Six taps of a transformer are brought out to M5 studs in a row in front of its coils. This board carries the studs and keeps them insulated from each other and from the core. Sizes are in mm from its middle.
- It is screwed to two M4 posts, 90 to the left and right.
- The studs stand at 9, 27 and 45 to both sides. Each has a hexagon 8 across flats and 6 high, which must stand 4 proud in front and must not turn. Behind, each is held by a nut on an 11 mm washer.
- A copper link on each stud straddles the board with legs 24.5 apart, and must not turn either.
- A lead support 16 wide straddles the right end, over the post's screw, with a groove 24.2 wide.
- A guard's spacers are screwed on with M4 at 74 to both sides.
- Voltage: 284 V over the row, up to 167 V between neighbours.
- The coils behind may reach 120 °C.
- 3,000 a year.

Live studs beside hot coils need a board that insulates, resists tracking and does not soften. GPO-3 glass-polyester laminate does that. At 3,000 a year a flat plate is drilled, pocketed and cut out on a router, without a mould.

The board is 200 x 24 x 5 mm. Its height of 24 leaves 0.25 on each side inside the links' legs, so the edges stop a link from turning while its nut is tightened. The same edges locate the lead support. The length leaves 10 beyond each post's screw, and the support needs 8.

Each stud's hexagon sits in a pocket 2 deep, so 4 of its 6 mm stand proud. The pocket is 8.2 high, which holds two flats with 0.1 of play on each side. It is 12 long with 2.5 mm corners, so a router bit can cut it and the hexagon's corners stay free. Behind it 3 mm of laminate remain for the nut to pull on.

At 18 mm pitch, the 11 mm washers leave 7 mm of board between neighbouring taps.

The part in CadQuery (millimetres):

```python
"""Tap board. Origin: middle of its back face; z points to the front, y up."""

import cadquery as cq

CLEAR = {3: 3.4, 4: 4.5, 5: 5.5, 6: 6.6}
CORNER_R = 3
LIMB = 50
WINDOW_L = 130
YOKE_PITCH = WINDOW_L + LIMB
TAPS_AT = (-45, -27, -9, 27, 9, 45)  # taps 0 to 5 in turn; the coils' wires to 3 and 5 come from the right
TAP_BOARD = (200, 24, 5)
TAP_POCKET = (12, 8.2, 2.5)
TAP_POCKET_DEPTH = 2
GUARD_PITCH = 148

taps = [(x, 0) for x in TAPS_AT]
screws = [(side * pitch / 2, 0) for pitch in (YOKE_PITCH, GUARD_PITCH) for side in (-1, 1)]

board = (
    cq.Workplane("XY")
    .box(*TAP_BOARD, centered=(True, True, False))
    .edges("|Z")
    .fillet(CORNER_R)
)
board = (
    board.faces(">Z")
    .workplane(origin=(0, 0, TAP_BOARD[2]))
    .pushPoints(screws)
    .hole(CLEAR[4])
)
board = (
    board.faces(">Z")
    .workplane(origin=(0, 0, TAP_BOARD[2]))
    .pushPoints(taps)
    .hole(CLEAR[5])
)

# pockets keep the studs from turning
pockets = (
    cq.Workplane("XY", origin=(0, 0, TAP_BOARD[2] - TAP_POCKET_DEPTH))
    .pushPoints(taps)
    .rect(*TAP_POCKET[:2])
    .extrude(TAP_POCKET_DEPTH)
    .edges("|Z")
    .fillet(TAP_POCKET[2])
)

result = board.cut(pockets)
```
